A toy robot's round head is split upright, from ear to ear. This is the glossy white rear half. Datum: the head's centre on the seam; y rearward, z up.

- Front half: 85.6 mm across without the ears, with an inner lip 0.7 mm high. Its three bosses, 4.8 mm across, end at y -14, at (±26, -19) and (0, 29.5) in x and z. Screws are 2.3 x 8 mm.
- A raised band, 1.7 mm thick and about 44 mm wide at the seam, runs over the front half and should go on behind.
- Neck: half of a 24 mm collar, z -38 to -41, with a 30 mm flange under it. It turns in the torso, and wires pass inside.
- Ears: half of the seat for a 24 mm cap with a 26.6 mm flange, 1.4 mm thick. Centre x ±46.5, z -9, facing 6 degrees down.
- Speaker: 27 mm across, rim at y 35, z 2, facing back.
- 100 N may press on the head. 100,000 a year.

Everything here has to come out of the mould in one direction, square to the seam. The collar, its flange and the ear slots are all halves that open at the seam, so none of them needs a slide. The material is glossy ABS, 1.5 mm thick.

The front's bosses end 14 mm beyond the seam. Three tubes, 7.2 mm across, therefore reach out to y -15 and take each boss in a socket 1 mm deep. The screw heads go down wells 5 mm across in these tubes, so 8 mm screws are long enough. A rebate takes the front's lip and lines up the skins.

The collar is hollow, 21 mm inside, for the wires. The raised band is moulded on, which saves a piece at the back.

The speaker sits in a ring 27.2 mm across, on eight ribs that reach in to 24.6 mm and end at y 35. The ring runs on to the wall, and stands 2 mm past the ribs round the speaker's rim. Behind it are 19 holes of 1.8 mm for the sound. The speaker is glued in round its rim.

A solid ledge would be simpler, but with its ring it would be about 3 mm thick, twice the wall it stands on, and would leave a sink mark round the holes in the glossy back. Ring and ribs are therefore only about 0.9 mm thick where they meet the wall, 60% of its 1.5 mm, and get a little thinner toward their free edges, so that they leave the mould. Their roots have no radius, which would thicken them again just there; they carry only the speaker.

The model, in CadQuery:

```python
"""Head rear."""

import math
import cadquery as cq

WALL, PLAY = 1.5, 0.2
DRAFT, PIN_DRAFT = 1, 0.7  # of walls, and of bosses, ribs and holes
ROOT_R = 0.4
PAST = 2  # a half body reaches so far past its seam, and is trimmed there
SIDES = (1, -1)  # the robot's left and right
LIP_H, REBATE_INSET = 0.7, 0.8
CLEAR_D = 2.6
BOSS_D, HEAD_BORE_D, TUBE_D, SOCKET_DEPTH = 4.8, 5.0, 7.2, 1.0
DRUM_RIB = 4.3  # from a drum's face to the back of the rib that holds its cap
HEAD_Z, NECK_Z = 160, 122
SKULL = [(19.4, -36), (29.5, -31), (37.3, -23), (41.5, -13), (42.8, -1), (40.5, 13.5), (36.4, 21), (29.6, 28.3), (20, 33.4), (10, 35.8), (3, 36.3)]  # radius, height
NECK_R = 19.4
SPIGOT_R, SPIGOT_L, NECK_FLANGE_R = 12, 3, 15
CROWN = [(11.4, 24), (28.5, 41)]  # its right edge, seen from the front
CROWN_T = 1.7
EAR_X, EAR_Z, EAR_TILT = 46.5, -9, 6
EAR_R = 15.3
EAR_CAP_R = 12
HEAD_SCREWS, HEAD_MEET_Y = [(26, -19), (-26, -19), (0, 29.5)], -14
SPEAKER_D = 27
SPEAKER_Y = 35
SPEAKER_Z = 2
GRILLE_D, GRILLE_PITCH = 1.8, 4.6


def tan(angle):
    return math.tan(math.radians(angle))


def polar(r, angle):
    return r * math.cos(math.radians(angle)), r * math.sin(math.radians(angle))


def pin(x, z, y0, y1, d, draft=0.0):
    """A round pin from y0 to y1, d across at y0; with draft it widens on its way."""
    length = y1 - y0
    at, way = cq.Vector(x, y0, z), cq.Vector(0, 1, 0)
    if draft:
        return cq.Workplane(obj=cq.Solid.makeCone(d / 2, d / 2 + length * tan(draft), length, at, way))
    return cq.Workplane(obj=cq.Solid.makeCylinder(d / 2, length, at, way))


def turned(profile, plane):
    """A profile of radius and height, turned about the plane's normal."""
    return (
        cq.Workplane(cq.Plane(plane.origin, plane.xDir, plane.yDir * -1))
        .polyline(profile)
        .close()
        .revolve(360, (0, 0, 0), (0, 1, 0))
    )


def both(half):
    """An outline from its right half."""
    return [*half, *((-x, z) for x, z in half[::-1] if x)]


def moved_in(points, by):
    """Points of a curve that runs anticlockwise round a body, so far inside it."""
    line = cq.Edge.makeSpline([cq.Vector(x, y, 0) for x, y in points])
    spots = [(line.positionAt(k / 14), line.tangentAt(k / 14)) for k in range(15)]
    return [(p.x - by * t.y, p.y + by * t.x) for p, t in spots]


def skull(inset, start=()):
    """The smooth skull, so far inside its outline; start: straight steps that lead up to it."""
    points = moved_in(SKULL, inset)
    first = start[0] if start else points[0]
    return (
        cq.Workplane(cq.Plane((0, 0, 0), (0, -1, 0), (-1, 0, 0)))
        .spline(points)
        .polyline([(0, points[-1][1]), (0, first[1]), *start], includeCurrent=True)
        .close()
        .revolve(360, (0, 0, 0), (0, 1, 0))
    )


def tube(x, z, meet):
    """A screw tube of a rear half; it takes its boss in a socket."""
    return pin(x, z, meet - SOCKET_DEPTH, 50, TUBE_D, PIN_DRAFT).cut(pin(x, z, meet - 2, meet, BOSS_D + PLAY))


def screw_well(x, z, meet):
    return pin(x, z, meet + WALL, 50, HEAD_BORE_D, PIN_DRAFT).union(pin(x, z, meet - 1, meet + WALL, CLEAR_D))


def drum(plane, r, cap_r, length):
    """The slanted drum round an ear; the plane is its outer face."""
    return turned([(0, -length), (r + length * tan(9), -length), (r, -1.4), (r - 0.4, -0.6), (r - 1.2, -0.15), (cap_r - 0.5, 0), (0, 0)], plane)


def drum_room(plane, r, cap_r, length):
    """The hollow of a drum, with the slot that traps its cap's flange."""
    slot, rib = -WALL - 1.7, -DRUM_RIB
    return turned([(0, -length), (r - WALL + (length - 1.4) * tan(9), -length), (r - WALL + 0.4, rib - 0.2), (cap_r - 0.6, rib), (cap_r - 0.6, slot), (cap_r + 1.5, slot + 0.12), (cap_r + 1.5, -WALL - 0.08), (cap_r + 0.15, -WALL), (cap_r + 0.15, 3), (0, 3)], plane)


def ear_plane(s):
    out, down = polar(1, EAR_TILT)
    return cq.Plane((s * EAR_X, 0, EAR_Z), (0, -1, 0), (s * out, 0, -down))


def crest(wall=0.0):
    """The band over the top of the head, or the hollow a wall's thickness inside it; it narrows toward the nape."""
    (x0, z0), (x1, z1) = CROWN

    def outline(inset):
        return both([(x0, z0 + inset - 0.6), (x1 - inset - wall, z1)])

    return (
        cq.Workplane("XZ", origin=(0, -PAST, 0))
        .polyline(outline(wall))
        .close()
        .workplane(offset=-(PAST + 42))
        .polyline(outline(wall + 42 * tan(DRAFT)))
        .close()
        .loft(ruled=True)
        .intersect(skull(wall - CROWN_T))
    )


def head_outside():
    under = NECK_Z - HEAD_Z
    flange = under - SPIGOT_L
    neck = ((SPIGOT_R - 2, flange - 1.6), (NECK_FLANGE_R, flange - 1.45), (NECK_FLANGE_R, flange - 0.05), (SPIGOT_R, flange), (SPIGOT_R, under), (NECK_R, under + 0.25))
    body = skull(0, neck)
    for s in SIDES:
        body = body.union(drum(ear_plane(s), EAR_R, EAR_CAP_R, 14))
    body = body.union(crest().cut(skull(WALL / 2)))
    for x, z in HEAD_SCREWS:
        body = body.cut(screw_well(x, z, HEAD_MEET_Y))
    holes = [(0, 0), *(polar(ring * GRILLE_PITCH, 60 * k / ring) for ring in (1, 2) for k in range(6 * ring))]
    grille = (
        cq.Workplane("XZ", origin=(0, SPEAKER_Y + 1, SPEAKER_Z))
        .pushPoints(holes)
        .circle(GRILLE_D / 2)
        .extrude(-(50 - SPEAKER_Y - 1))
    )
    return body.cut(grille)


def at_tube_root(edge):
    """Whether an edge lies where a screw tube meets the wall."""
    c = edge.Center()
    return c.y > 12 and any(math.hypot(c.x - x, c.z - z) < 5 for x, z in HEAD_SCREWS)


def head_room():
    under = NECK_Z - HEAD_Z
    neck = ((SPIGOT_R - WALL, under - SPIGOT_L - 3), (SPIGOT_R - WALL, under + WALL), (NECK_R - 2.5, under + 2.2))
    # all that lies past the seam
    room = cq.Workplane("XY").box(300, 120, 360).translate((0, -60, 30))
    rebate = cq.Workplane("XY").box(100, 1 + LIP_H + PLAY, 100).translate((0, (LIP_H + PLAY - 1) / 2, 0))
    room = room.union(skull(REBATE_INSET).intersect(rebate))
    room = room.union(skull(WALL, neck))
    for s in SIDES:
        room = room.union(drum_room(ear_plane(s), EAR_R, EAR_CAP_R, 16))
    room = room.union(crest(CROWN_T + 0.3))
    for x, z in HEAD_SCREWS:
        room = room.cut(tube(x, z, HEAD_MEET_Y))
    room = room.edges().filter(at_tube_root).fillet(ROOT_R)

    r, seat = SPEAKER_D / 2, cq.Plane((0, SPEAKER_Y, SPEAKER_Z), (1, 0, 0), (0, 1, 0))
    lean = 11 * tan(DRAFT)
    ring = [(r + 0.1, -2), (r + 0.8, -2), (r + 0.8 + lean, 9), (r + 0.1 - lean, 9)]  # it and the ribs are about 0.9 thick at the wall and have no root radius, against sink marks
    room = room.cut(turned(ring, seat))
    more = 2 * 9 * tan(PIN_DRAFT)
    rib = (
        cq.Workplane("XY")
        .rect(1.7, 0.8)
        .workplane(offset=9)
        .rect(1.7 + more, 0.8 + more)
        .loft(ruled=True)
        .val()
    )
    ribs = cq.Workplane(seat).polarArray(r - 0.35, 22.5, 360, 8).eachpoint(lambda loc: rib.moved(loc), True)
    return room.cut(ribs)  # the speaker's rim rests on these ribs


outside = head_outside()
room = head_room()

result = outside.cut(room)
```
